Three gripper jaws, 120° apart, must move 5 mm out and in, both under force, as a piston moves 11.2 mm along the axis. Heights count from the rod's rear end, with the piston forward. The rod seats 1.8 mm deep in the piston, held by an M8 screw and keyed by a 1.5 mm pin at radius 6, in line with a jaw; it runs in a Ø16 guide, with a rubber rod seal at 4 mm, from 1.8 to 10.5 mm, where a well begins with three flats 12 mm from the axis. Each jaw spans 14.1 to 30 mm and has a T-slot leaning 24.06° to the axis, nearer to it at the front, 12 wide and 4.06 deep behind a 5.2 mm mouth between lips 4 mm thick; its outer wall is at radius 17 at the top. A cover lies at 30.2 mm. This part waits further forward while the jaws slide in, then goes home. Each greased slot takes 2,450 N inward and 2,550 N outward; 500 are built yearly.

High pressure on small sliding faces calls for case-hardened 16MnCr5, ground where it slides. Rod and arms are one piece, turned first and then milled between the arms.

- Each arm ends in a T-head 11 mm wide and 4 mm thick on a 4.2 mm neck, with 0.5 mm root radii. Its outer face pushes the jaw out and its flanks pull it in.
- The heads are 8 mm high. At the rear end of travel they stop 0.3 mm above the well's floor, so they can't be longer downward, and the cover limits them above.
- Only 4.7 mm of that height is then in the jaw. The flanks bear with 2,450 / (5.2 × 5.1) = 92 MPa.
- The hub's three flats, 11.97 mm from the axis, guide it level with the hooks.
- A 45° cone under the arms pushes the waiting jaws into line at assembly.

The part in build123d (millimetres):

```python
"""Wedge. Its origin is the middle of the rod's rear end, with the front up.

COLLAR_Z (the guide's rear end), COVER_Z, STEP_Z and ROD_Z count from the gripper's mounting face, 21.4 mm further back.
"""

from math import atan, cos, degrees, radians, sin
from build123d import *

EDGE = 0.3
PLAY = 0.06  # running clearance, off the sliding piece
PITCH = {2: 0.4, 2.5: 0.45, 3: 0.5, 4: 0.7, 5: 0.8, 8: 1.25}  # ISO metric coarse
JAW_STROKE, PISTON_STROKE = 5, 11.2
RAMP = degrees(atan(JAW_STROKE / PISTON_STROKE))
ROD_D = 16
COLLAR_Z = 23.2
GUIDE_R = 12
PILOT_DEPTH = 1.8  # the rod's seat
PISTON_SCREW_M = 8
PIN_D = 1.5
PIN_R = 6
PIN_IN_ROD = 3.9
COVER_Z = 51.6
STEP_Z = COVER_Z - 0.2  # the jaws' steps and the wedge's top pass under it
ROD_Z = COLLAR_Z - PILOT_DEPTH
WEDGE_L, WEDGE_H, ARM_REACH = STEP_Z - ROD_Z, 8, 20
HOOK_R, HOOK_W, HOOK_T, HOOK_NECK, HOOK_GROOVE, HOOK_ROOT = 17, 11, 4, 4.2, 4.3, 0.5  # HOOK_R: the ramp at the wedge's top
SPREAD_R = 16.2  # a 45 degree cone under the hooks finds the jaws' slots and pushes the jaws into line
HEEL_R = 9  # the hub's lower edge is bevelled alike behind each groove, and passes the jaws' noses meanwhile
ROD_LEAD, ROD_ROOT, ROD_THREAD = (0.3, 0.8), 0.5, 14.5
BELOW = (Align.CENTER, Align.CENTER, Align.MAX)
FROM_LEFT = (Align.MIN, Align.CENTER)
FROM_RIGHT = (Align.MAX, Align.CENTER)


def polar(r, angle, y=0):
    """The point r out along the ray at that angle, and y to the left of the ray."""
    a = radians(angle)
    return r * cos(a) - y * sin(a), r * sin(a) + y * cos(a)


def ramp_plane(r, z, angle=0, slant=RAMP):
    """The cross-section of a hook: x is the ramp's outward normal, z runs up the ramp."""
    a = radians(slant)
    return Plane((*polar(r, angle), z), x_dir=(*polar(cos(a), angle), sin(a)), z_dir=(*polar(-sin(a), angle), cos(a)))


def rear(z):
    """A plane at that height that faces rearward."""
    return Location((0, 0, z), (180, 0, 0))


def core_d(m):
    return round(m - PITCH[m], 2) if m < 8 else 6.8


def drilled(m, thread):
    """How deep the core hole under a blind thread is."""
    return round(thread + 1.6 * PITCH[m], 1)


def bore(d, depth, lead=0):
    """A hole down from each current location, with a 45 degree lead-in."""
    Cylinder(d / 2, depth, align=BELOW, mode=Mode.SUBTRACT)
    if lead:
        Cone(d / 2, d / 2 + lead, lead, align=BELOW, mode=Mode.SUBTRACT)


def tapped(m, thread, lead=0):
    """A blind thread down from each current location."""
    bore(m, thread, lead)
    bore(core_d(m), drilled(m, thread))


def turned(points):
    """The half section through these (radius, height) points."""
    with BuildSketch(Plane.XZ) as section:
        Polygon(*points, align=None)
    return section.sketch


rod, under = (ROD_D - PLAY) / 2, WEDGE_L - WEDGE_H
with BuildPart() as wedge:
    # The rod, and the head's blank with the cone under it
    revolve(turned([
        (0, 0), (rod - ROD_LEAD[0], 0), (rod, ROD_LEAD[1]), (rod, under), (SPREAD_R, under),
        (ARM_REACH, under + ARM_REACH - SPREAD_R), (ARM_REACH, WEDGE_L), (0, WEDGE_L)]), Axis.Z)
    fillet(wedge.edges().filter_by(GeomType.CIRCLE).filter_by_position(Axis.Z, under, under).sort_by(SortBy.RADIUS)[0], ROD_ROOT)

    # The hub's three guide flats, and the arms between them
    with BuildSketch():
        RegularPolygon(GUIDE_R - PLAY / 2, 3, major_radius=False)
        with PolarLocations(0, 3):
            Rectangle(2 * ARM_REACH, HOOK_W, align=FROM_LEFT)
    extrude(amount=WEDGE_L, mode=Mode.INTERSECT)

    # The hooks
    for a in (0, 120, 240):
        with BuildSketch(ramp_plane(HOOK_R, WEDGE_L, a)):
            Rectangle(WEDGE_H, 2 * HOOK_W, align=FROM_LEFT)  # the ramp that opens the jaw
            for side in (-1, 1):
                with Locations((-HOOK_T, side * (HOOK_NECK + HOOK_W) / 2)):
                    RectangleRounded(HOOK_GROOVE, HOOK_W, HOOK_ROOT, align=FROM_RIGHT)  # the groove whose flank closes it
                with Locations((-HOOK_T, side * HOOK_W)):
                    Rectangle(HOOK_T, HOOK_W, align=FROM_LEFT)
                with Locations((0, side * HOOK_W / 2), (-HOOK_T, side * HOOK_W / 2)):
                    RegularPolygon(EDGE, 4)
        extrude(amount=2 * WEDGE_H, both=True, mode=Mode.SUBTRACT)
        with BuildSketch(ramp_plane(HEEL_R, under, a, -45)):
            with Locations(*[(0, side * (HOOK_NECK + HOOK_W) / 2) for side in (-1, 1)]):
                RectangleRounded(HOOK_GROOVE, HOOK_W, HOOK_ROOT, align=FROM_LEFT)
        extrude(amount=HOOK_GROOVE, mode=Mode.SUBTRACT)
    with Locations(rear(0)):
        tapped(PISTON_SCREW_M, ROD_THREAD)
        with Locations((PIN_R, 0)):
            bore(PIN_D, PIN_IN_ROD)

result = wedge.part
```
